A steel latch ends in a bare tongue at the aisle side of a power supply. This part turns it into something a thumb finds and pushes.

Measured from the tongue's middle plane (z = 0), with x and y as on the module, y negative toward the user:

- Tongue: 5 wide, 1 thick, centred on x = 58.8, end at y = -27; it widens at y = -17, where the part may seat.
- Under the tongue, at y = -20, is a round barb 1.6 across and 0.5 high.
- Push: up to 10 N toward -x, often with a dry or gloved thumb. The direction must be plain to see.
- A mains plug passes below, its top at z = -3.5.
- It goes on by hand at the end of assembly, and must stay on.
- Exhaust air up to 70 °C; flame class V0.
- 200,000 needed each year.

A push-on part with a barb to catch calls for a moulded clip. I use PC-ABS V0, which is tough enough to flex once and holds its shape at 70 °C.

The body is 9.2 wide, 12 long and 4 high. A slot 0.22 mm larger than the tongue each way at its mouth narrows slightly inward, so the cap tightens as it seats.

Two slits in the underside free a clip 3.8 wide and 9 long, with a 2 mm window for the barb. The clip is about 1.4 thick and must lift 0.39 mm some 7 mm from its root: 1.5 x 1.4 x 0.39 / 7² is 1.7% strain, once. A sloped lead-in starts the barb.

The right side grows to 6 mm high for the thumb and has 21 small dots for grip. Its lower edge at z = -3 still clears the plug by 0.5 mm. A raised arrow on top points the way to push.

The part in FreeCAD (millimetres):

```python
"""Latch cap. z = 0 in the middle of the latch's tongue."""

import math

import FreeCAD as App
import Part
from FreeCAD import Vector

LATCH_T = 1
CAP_X, CAP_Y, CAP_H, PAD_H = (53.8, 63), (-29, -17), 4, 6
TONGUE_X, TONGUE_W, TONGUE_END = 58.8, 5, -27  # inside the cap
BARB_Y, BARB_D, BARB_H, CLIP_W, SLIT = -20, 1.6, 0.5, 3.8, 0.6  # the tongue's barb and the cap's clip


def prism(points, direction):
    return Part.Face(Part.makePolygon(points + points[:1])).extrude(direction)


def tongue_slot():
    y_end = TONGUE_END - 0.5
    x, z = (TONGUE_W + 0.22) / 2, (LATCH_T + 0.22) / 2
    narrowing = (CAP_Y[1] - y_end) * math.tan(math.radians(0.55))
    x_end, z_end = x - narrowing, z - narrowing
    slot = Part.makeWedge(
        TONGUE_X - x_end, y_end, -z_end, -z, TONGUE_X - x,
        TONGUE_X + x_end, CAP_Y[1], z_end, z, TONGUE_X + x,
    )
    x_clip = TONGUE_X - CLIP_W / 2
    lead_in = prism(  # lead-in for the barb
        [
            Vector(x_clip, CAP_Y[1], 0),
            Vector(x_clip, CAP_Y[1] - 3, 0),
            Vector(x_clip, CAP_Y[1], -LATCH_T / 2 - BARB_H - 0.2),
        ],
        Vector(CLIP_W, 0, 0),
    )
    return slot.fuse(lead_in)


(left, right), (nose, back) = CAP_X, CAP_Y
middle = sum(CAP_Y) / 2
upper = [(right, PAD_H / 2), (right - 1, PAD_H / 2), (right - 2, CAP_H / 2), (left, CAP_H / 2)]
lower = [(x, -z) for x, z in reversed(upper)]
cap = prism([Vector(x, back, z) for x, z in upper + lower], Vector(0, nose - back, 0))
corner = [e for e in cap.Edges if e.CenterOfMass.isEqual(Vector(left, nose, 0), 1e-6)]
cap = cap.makeChamfer(1.2, corner)

arrow = prism(  # arrow: the way to push
    [
        Vector(left + 0.8, middle - 1, CAP_H / 2),
        Vector(right - 3.4, middle - 5, CAP_H / 2),
        Vector(right - 3.4, middle + 3, CAP_H / 2),
    ],
    Vector(0, 0, 0.7),
)
grip = [
    Part.makeCone(0.5, 0.3, 0.3, Vector(right, middle + 1.7 * i, 1.9 * j), Vector(1, 0, 0))
    for i in range(-3, 4)
    for j in (-1, 0, 1)
]
cap = cap.multiFuse([arrow] + grip).cut(tongue_slot())

# the underside is slit to a clip, with a window for the barb
side = BARB_D + 0.4
window = Part.makeBox(side, side, PAD_H, Vector(TONGUE_X - side / 2, BARB_Y - side / 2, -PAD_H))
cap = cap.cut(window)
for x in (TONGUE_X - CLIP_W / 2 - SLIT, TONGUE_X + CLIP_W / 2):
    cap = cap.cut(Part.makeBox(SLIT, back - TONGUE_END - 1, PAD_H, Vector(x, TONGUE_END + 1, -PAD_H)))

result = cap.removeSplitter()
Part.show(result)
```
